A robot's head hangs on a short cross shaft that tilts it. One bracket at each end of the shaft joins it to the head's flat mounting plate. Design that bracket; both ends take the same one, so we need 60 a year.

Datum: the shaft's axis, and the shoulder at its end. At one end that shoulder is the face of the 38 mm gear that turns the shaft, which sits on the same square. Beyond the shoulder the shaft is 5.6 square for 2.8 mm, with an M3 thread in its end for a screw and a 9 mm washer. The plate's face lies 37 from the axis, parallel to it. Its two M3 threads are 20 outward from the shoulder, 10 either side of the axis.

The shaft must turn the head without slip, 15 degrees each way. Someone may push the top of the head, 135 from the axis, with 40 N. Keep it light, since the servo lifts it.

The push twists the shaft with 40 x 0.135 = 5.4 N m, shared by two brackets. A clamped round hole would depend on friction, so the bracket gets a square hole, 5.64 mm, broached through the sheet. With 2.7 N m on the square's 2.8 mm of length, the pressure at its corners is about 92 MPa. If one bracket took it all, it would be 184, just under what 5052-H32 yields at. Aluminium therefore does, and keeps the head light.

The sheet is also 0.24 mm thicker than the square is long. The washer presses on the bracket before it reaches the shaft, which clamps out the play.

The form is an L, 32 mm wide. One leg lies on the shoulder and ends 10 mm past the axis with rounded corners. The other turns outward along the plate for 27 mm, so its two 3.4 mm holes can be reached beside the joint. It is laser cut with a pilot hole, bent, then broached.

CAD program (build123d, mm):

```python
"""Head bracket. The tilt shaft runs along z, and the head plate lies toward +x."""

from build123d import *

CUT = Mode.SUBTRACT
SHEET = 3.04
CLEAR = {2: 2.2, 2.5: 2.9, 3: 3.4, 4: 4.5, 5: 5.5, 6: 6.6}  # clearance holes
SQUARE = 5.6
HEAD_PLATE_Y = -37
CHEEK_SCREWS = (20, 20)


def folded(corners, thickness, bend=1.25):
    """The section of a bent sheet whose middle runs through these corners; bend: the inner radius, in thicknesses."""
    points = [Vector(*p) for p in corners]
    ways = [(b - a).normalized() for a, b in zip(points, points[1:])]
    square = [Vector(-w.Y, w.X) for w in ways]
    out = [square[0], *((a + b) / (1 + a.dot(b)) for a, b in zip(square, square[1:])), square[-1]]
    left, right = ([p + o * way * thickness / 2 for p, o in zip(points, out)] for way in (1, -1))
    with BuildSketch() as section:
        Polygon(*(right + left[::-1]), align=None)
        for k in range(1, len(points) - 1):
            inner, outer = (left[k], right[k]) if ways[k - 1].cross(ways[k]).Z > 0 else (right[k], left[k])
            for corner, radius in ((outer, (bend + 1) * thickness), (inner, bend * thickness)):
                fillet(section.vertices().sort_by_distance(corner)[0], radius)
    return section.sketch


x = -HEAD_PLATE_Y - SHEET / 2
with BuildPart() as bracket:
    extrude(Plane.XZ * folded([(-10, SHEET / 2), (x, SHEET / 2), (x, CHEEK_SCREWS[0] + 7)], SHEET), 16, both=True)
    fillet(bracket.edges().filter_by(Axis.Z).group_by(Axis.X)[0], 9)
    Box(SQUARE + 0.04, SQUARE + 0.04, 10, mode=CUT)
    with Locations(Plane.YZ.offset(-HEAD_PLATE_Y)), Locations((0, CHEEK_SCREWS[0])), GridLocations(CHEEK_SCREWS[1], 0, 2, 1):
        Hole(CLEAR[3] / 2, 4)

result = bracket.part
```
